Spraying drones of this size have two-bladed propellers whose blades fold for transport. This is one blade of a propeller that turns counter-clockwise, seen from above.

- It pivots on an upright 10 mm post, 42 mm from the rotor's axis, through a bought bush of 12 mm outside and 8 mm length.
- Nylon washers of 20 mm hold it above and below, 8 mm apart.
- A 6 mm stop post stands 17.5 mm from the pivot, toward the rotor's axis. The blade must swing at least 100° each way before it meets the post.
- A pair of blades lifts 69 N in hover at 3,000 rpm and about 100 N at full power. Speed may reach 4,000 rpm.
- The tip stays within 430 mm of the rotor's axis: on each rear arm an antenna stands at the blades' height, and its near side is 436 mm from that axis.
- It meets spray, sun and knocks, and owners replace it themselves.
- 1,200 a year, plus spares.

Twelve hundred a year plus spares pays for a mould, and a moulded blade repeats its weight and shape, which balance needs. I choose PA6 with 30 % glass for its toughness.

The blade reaches 327 mm from its pivot, for a 738 mm propeller. The leading edge is straight. The chord is widest, 58 mm in plan, at 86 mm out, where the blade is pitched at 15°; it narrows to 26 mm and 5° at the tip. The trailing edge is 1 mm thick so that it fills.

The root is 8 mm thick and rounded to 13 mm about the pivot, which passes the stop post with 1.5 mm to spare. It is cored 3.5 mm deep from below, leaving a rim, a ring round the bush and a rib, so that it cools evenly.

About 56 g at 171 mm pulls with 950 N in hover. Beside the bush 101 mm² carry it at 9 MPa; bending from the lift raises that to an estimated 25 MPa, to be tested. Pull and lift grow with the square of the speed: at 4,000 rpm they are up to 1.78 times as high, which makes 1,690 N, 17 MPa from the pull and up to 44 MPa with bending. Moist PA6 with 30 % glass breaks at about 100 MPa, but the eye's weld line and fatigue take much of that margin, so the test must run at 4,000 rpm too.

The part in CadQuery (millimetres):

```python
"""Blade CCW."""

import math
import cadquery as cq

BLADE_BUSH = (10, 12)
ROOT_H, ROOT_R, ROOT_NOSE, ROOT_NOSE_R = 8, 13, 20, 12
ROOT_WALL, ROOT_CORE, ROOT_DRAFT = 2.7, 3.5, 2  # the root is cored from below
BLADE_ROWS = [(12, -16, 0, 14, -0.6, 4.2, 0), (30, -17, 0.6, 21, -3.5, 4.4, 1), (76, -17, 2, 39, -12.6, 4.4, 3),
              (86, -17, 2.2, 41, -13.6, 4.4, 3.2), (98, -17, 2.2, 40, -13.2, 4.3, 3.2), (327, -17, 3, 9, 0.6, 2, 0.9)]
TRAILING_LAND = 1
SIDES = (-1, 1)


def polar(r, degrees):
    return r * math.cos(math.radians(degrees)), r * math.sin(math.radians(degrees))


def camber_point(row, u):
    """On a blade row's middle line, u of the chord behind the leading edge."""
    span, y0, z0, y1, z1, _, camber = row
    return cq.Vector(span, y0 + u * (y1 - y0), z0 + u * (z1 - z0) + 4 * camber * u * (1 - u))


def aerofoil(row):
    thickness, steps = row[5], [(k / 6) ** 2 for k in range(7)]
    half = [cq.Vector(0, 0, 1.3 * (thickness - TRAILING_LAND / 3) * math.sqrt(u) * (1 - u) + TRAILING_LAND / 2 * u) for u in steps]
    lower, upper = ([camber_point(row, u) + h * s for u, h in zip(steps, half)] for s in SIDES)
    skins = [cq.Edge.makeSpline(points, parameters=list(range(len(points)))) for points in (upper[::-1], lower)]
    return cq.Wire.assembleEdges([*skins, cq.Edge.makeLine(lower[-1], upper[-1])])


def root_outline(inset=0):
    flare, eye, nose = math.degrees(math.asin((ROOT_NOSE_R - ROOT_R) / ROOT_NOSE)), ROOT_R - inset, ROOT_NOSE_R - inset
    (x0, y0), (x1, y1) = polar(eye, 90 + flare), polar(nose, 90 + flare)
    return (
        cq.Workplane("XY")
        .moveTo(x0, -y0)
        .lineTo(ROOT_NOSE + x1, -y1)
        .threePointArc((ROOT_NOSE + nose, 0), (ROOT_NOSE + x1, y1))
        .lineTo(x0, y0)
        .threePointArc((-eye, 0), (x0, -y0))
        .close()
    )


def root_core():
    """It leaves a rim, a ring round the bush, and a rib that runs out from the ring."""
    rib_corners = cq.selectors.BoxSelector((0, -ROOT_WALL, -1), (2 * ROOT_NOSE, ROOT_WALL, 1))
    plan = (
        cq.Sketch()
        .face(root_outline(ROOT_WALL).val())
        .circle(BLADE_BUSH[1] / 2 + ROOT_WALL, mode="s")
        .push([(ROOT_NOSE, 0)])
        .rect(2 * ROOT_NOSE, ROOT_WALL, mode="s")
        .reset()
        .vertices(rib_corners)
        .fillet(1.5)
        .reset()
    )
    return cq.Workplane("XY", origin=(0, 0, -ROOT_H / 2)).placeSketch(plan).extrude(ROOT_CORE, taper=ROOT_DRAFT)


def make_blade_cw():
    return (
        cq.Workplane(obj=cq.Solid.makeLoft([aerofoil(row) for row in BLADE_ROWS], True))
        .union(root_outline().extrude(ROOT_H / 2, both=True))
        .cut(root_core())
        .cut(cq.Workplane("XY").circle(BLADE_BUSH[1] / 2).extrude(ROOT_H, both=True))
    )


result = make_blade_cw().mirror("XZ")
```
